When a robotic mower runs into a wall, its floating shell shifts, and two of these take up the last of the blow. Each sits on a fixed upright peg, 13 mm across and 14 mm high, that rises from a pedestal 23 mm across. Round it, on the same axis, hangs a cup of the shell with a 40 mm bore. The shell must move 6 mm freely in any level direction; after that the push should rise to about 100 N a buffer by 8.5 mm, where the cup meets the pedestal. It must stay on its peg through years of rain, frost and knocks, and go on without tools. The yearly need is 60,000.

The free travel sets the outside: 40 - 2 x 6 = 28 mm across. A plain ring works the same in every direction, so it needs no orientation on the peg.

From 6 to 8.5 mm the cup squeezes it by 2.5 mm. The wall is 7.7 mm thick, so that is about a third, which rubber stands many times. In EPDM of 50 Shore A I estimate 40 N/mm, or 100 N at the end; this has to be measured.

The ring overhangs the pedestal by 2.5 mm all round, so it always meets the cup first. Its bore is 12.6 mm, stretched over the 13 mm peg, and that grip holds it without glue or screw. A 1 mm chamfer at both ends of the bore helps it on, either way up. It is 14 mm high, like the peg, and is pressed in a mould that parts at its middle.

CAD program (CadQuery, mm):

```python
"""Bump buffer. Rubber of 50 Shore A, about 40 N a mm; it is stretched over a peg of the chassis cover, and stands on z = 0."""

import cadquery as cq

BUFFER_D = 28
BUFFER_H = 14
BUFFER_PEG = 13
BUFFER_GRIP = 0.4

r, bore = BUFFER_D / 2, (BUFFER_PEG - BUFFER_GRIP) / 2
buffer = (
    cq.Workplane("XY")
    .circle(r)
    .circle(bore)
    .extrude(BUFFER_H)
    .faces("|Z")
    .edges(cq.selectors.RadiusNthSelector(-1))
    .fillet(1)
    .faces("|Z")
    .edges(cq.selectors.RadiusNthSelector(0))
    .chamfer(1)
)

result = buffer
```
